- One of two equal side walls in a table pedestal, between which a lifting column runs.
- Datum: top of the pedestal's turning plate, and the column's axis.
- Turning plate: 19 mm thick; five M10 screws come up through it, 75 mm apart.
- Column guides: two roller blocks on each side, middles 60 mm from the centre line, 86 mm wide and 187 mm long, upper ends at 494 mm, backs 150 mm from the axis. Each has four M10 threads, 60 × 80 mm apart.
- One wall carries two M8 × 1 sensors on the centre line, at 77 and 391 mm.
- The table's head comes down to 499 mm. Covers start 190 mm from the axis.
- Load: 2.75 kN m on each wall, in its own plane; 9.5 in a static test.
- 600 a year.

Nearly all the load lies in the wall's plane, which suits a plain plate. Mild steel 25 mm thick is plasma-cut to a foot 350 mm wide that narrows to 232 mm at the top.

At the foot the static test gives 9.5 × 10⁶ / (25 × 350² / 6) = 19 MPa, so the plate is sized for stiffness and threads. The worst foot screw sees about 15 kN in that test, and M10 threads run 24 mm up into the edge.

The two roller blocks must stand parallel to each other and square to the foot. They lie in seats milled 3 mm deep, cut in one set-up with the foot's face. Each seat has 0.1 mm of play on each side.

Both walls get the sensor holes, so there is only one part to make and either side can take them.

The model, in build123d:

```python
"""Upright. The origin lies on the column's axis at floor level, 68 mm below the top of the turning plate."""

import math
from collections import namedtuple
from functools import cache
from build123d import *

ADD = Mode.ADD
CUT = Mode.SUBTRACT
X, Y, Z = Vector(1, 0, 0), Vector(0, 1, 0), Vector(0, 0, 1)
FRONT = Plane(origin=(0, 0, 0), x_dir=X, z_dir=-Y)  # sketches in x and z; its normal is -y


def at(x, y, z, way=Z):
    """A place whose z axis points along way."""
    way = Vector(way).normalized()
    across = X if abs(way.X) < 0.9 else Y
    return Plane(origin=(x, y, z), x_dir=across - way * across.dot(way), z_dir=way).location


def grid(centre, across, along):
    return [centre * Pos(u, v) for u in across for v in along]


def rod(places, diameter, z0, z1, mode=ADD):
    """A cylinder along the z axis of each place."""
    one = Solid.make_cylinder(diameter / 2, abs(z1 - z0), Plane((0, 0, min(z0, z1))))
    add([one.moved(p) for p in (places if isinstance(places, list) else [places])], mode=mode)


def bore(places, diameter, z0, z1):
    rod(places, diameter, z0, z1, CUT)


def figure(corners, inset=0.0):
    """A wire through corners (u, v) or (u, v, radius), counter-clockwise, with its sides moved in by inset."""
    edges, ends = [], []
    for before, corner, after in zip(corners[-1:] + corners[:-1], corners, corners[1:] + corners[:1]):
        p = Vector(*corner[:2])
        a, b = (p - Vector(*before[:2])).normalized(), (Vector(*after[:2]) - p).normalized()
        turn = math.atan2(a.cross(b).Z, a.dot(b))
        left = Z.cross(a + b).normalized()
        p += left * (inset / math.cos(turn / 2))
        radius = corner[2] - math.copysign(1, turn) * inset if len(corner) > 2 and corner[2] else 0
        lead = radius * abs(math.tan(turn / 2))
        ends.append((p - a * lead, p + left * math.copysign(radius / math.cos(turn / 2) - radius, turn), p + b * lead))
    for (start, middle, end), following in zip(ends, ends[1:] + ends[:1]):
        if (end - start).length > 1e-6:
            edges.append(Edge.make_three_point_arc(start, middle, end))
        if (following[0] - end).length > 1e-6:
            edges.append(Edge.make_line(end, following[0]))
    return Wire(edges)


def oblong(u0, u1, v0, v1, radius=0):
    return [(u0, v0, radius), (u1, v0, radius), (u1, v1, radius), (u0, v1, radius)]


def prism(corners, plane, w0, w1, inset=0.0):
    return Solid.extrude(plane.offset(w0) * Face(figure(corners, inset)), plane.z_dir * (w1 - w0))


def slab(corners, plane, w0, w1, mode=ADD):
    add(prism(corners, plane, w0, w1), mode=mode)


CAP = "ISO4762"
FLAT = "ISO10642"
POST = "standoff"
PITCH = {3: 0.5, 4: 0.7, 5: 0.8, 6: 1, 8: 1.25, 10: 1.5, 12: 1.75, 16: 2}
CLEARANCE = {3: 3.4, 4: 4.5, 5: 5.5, 6: 6.6, 8: 9, 10: 11, 12: 13.5, 16: 17.5}
COUNTERBORE = {4: 8, 5: 10, 6: 11, 8: 15, 10: 18, 12: 20}
STUD = 8  # length of a standoff's thread
WALL = 4
Bolts = namedtuple("Bolts", "kind d length grip places sunk", defaults=[0])


def posts(height, places, d=4):
    return Bolts(POST, d, height, 0, places)


def reach(bolts):
    """How far below each place the thread is cut."""
    return math.ceil((STUD if bolts.kind == POST else bolts.sunk + bolts.length) + 1.5 * PITCH[bolts.d])


def clear(*patterns):
    for b in patterns:
        bore(b.places, CLEARANCE[b.d], 1, -b.grip - (0.5 if b.grip <= WALL else 0))
        if b.kind == FLAT:
            cone = Solid.make_cone(b.d / 2, 1.12 * b.d + 0.5, 0.62 * b.d + 0.5, Plane((0, 0, -0.62 * b.d)))
            add([cone.moved(p) for p in b.places], mode=CUT)
        elif b.sunk:
            bore(b.places, COUNTERBORE[b.d], 1, -b.sunk)


def tapped(*patterns, through=0):
    """Threads at their major diameter; through is the thickness of a wall that they pass."""
    for b in patterns:
        bore(b.places, b.d, -b.grip, -b.grip - through if through else -reach(b))


def repeated(bolts, places):
    return bolts._replace(places=[p * q for p in places for q in bolts.places])


Guide = namedtuple("Guide", "rail rail_high high wide long across along rail_screw block_screw pitch hole recess sunk")
GUIDE_45 = Guide(45, 38, 70, 86, 187, 60, 80, 12, 10, 52.5, 14, 20, 17)  # RGH45HA, on rollers


def block_bolts(g, plate, length, kind=FLAT, sunk=0):
    return Bolts(kind, g.block_screw, length, plate, grid(at(0, 0, g.high + plate), (-g.along / 2, g.along / 2), (-g.across / 2, g.across / 2)), sunk)


SENSOR_D = 8


def half(bolts, far):
    count = len(bolts.places) // 2
    return bolts._replace(places=bolts.places[count:] if far else bolts.places[:count])


TABLE_HIGH = 828
TABLE_HEIGHTS = (780, 1080)
TURN_Z = 49
TURN_TOP = 68
UPRIGHT_TOP = 562
UPRIGHT_T = 25
POST_WIDE = 82
RAIL_SUNK, BLOCK_SUNK, SEAT_PLAY = 2, 3, 0.1  # rails and blocks lie in milled grooves
LIFT_DOWN, LIFT_UP = (high - TABLE_HIGH for high in TABLE_HEIGHTS)
UPRIGHT_Y = POST_WIDE - RAIL_SUNK + GUIDE_45.high - BLOCK_SUNK
SIDES = [Location(), Rot(0, 0, 180)]
UPRIGHT_FOOT = Bolts(CAP, 10, 30, TURN_TOP - TURN_Z, [at(x, UPRIGHT_Y + UPRIGHT_T / 2, TURN_Z, -Z) for x in range(-150, 151, 75)], 10.5)
POST_RAIL_X = (-60, 60)
ON_POST = Plane(origin=(0, POST_WIDE - RAIL_SUNK, 0), x_dir=Z, z_dir=Y).location
POST_BLOCKS = [side * ON_POST * Pos(UPRIGHT_TOP - GUIDE_45.long / 2, x) for side in SIDES for x in POST_RAIL_X]
POST_BLOCK_BOLTS = repeated(block_bolts(GUIDE_45, UPRIGHT_T - BLOCK_SUNK, 40, CAP), POST_BLOCKS)
LIFT_FLAG = posts(40, [at(0, -POST_WIDE, 200, -Y)], 6)
TABLE_LIMITS = [at(0, -UPRIGHT_Y - UPRIGHT_T, LIFT_FLAG.places[0].position.Z + z, -Y) for z in (LIFT_DOWN - 7, LIFT_UP + 7)]


def upright_outline(stock=0):
    return [(-175, TURN_TOP - stock), (175, TURN_TOP - stock), (175, 170, 30), (116, UPRIGHT_TOP, 8), (-116, UPRIGHT_TOP, 8), (-175, 170, 30)]


BLOCK_SEATS = [oblong(x - GUIDE_45.wide / 2 - SEAT_PLAY, x + GUIDE_45.wide / 2 + SEAT_PLAY, UPRIGHT_TOP - GUIDE_45.long - 12, UPRIGHT_TOP + 24, 11) for x in POST_RAIL_X]


@cache
def make_upright():
    """Its foot and the seats of its blocks are milled in one set-up."""
    with BuildPart() as upright:
        slab(upright_outline(), FRONT, -UPRIGHT_Y, -UPRIGHT_Y - UPRIGHT_T)
        for seat in BLOCK_SEATS:
            slab(seat, FRONT, -UPRIGHT_Y, -UPRIGHT_Y - BLOCK_SUNK, CUT)
        clear(half(POST_BLOCK_BOLTS, 0))
        tapped(UPRIGHT_FOOT)
        bore([SIDES[1] * p for p in TABLE_LIMITS], SENSOR_D, 0, -UPRIGHT_T)
    return upright.part


result = make_upright()
```
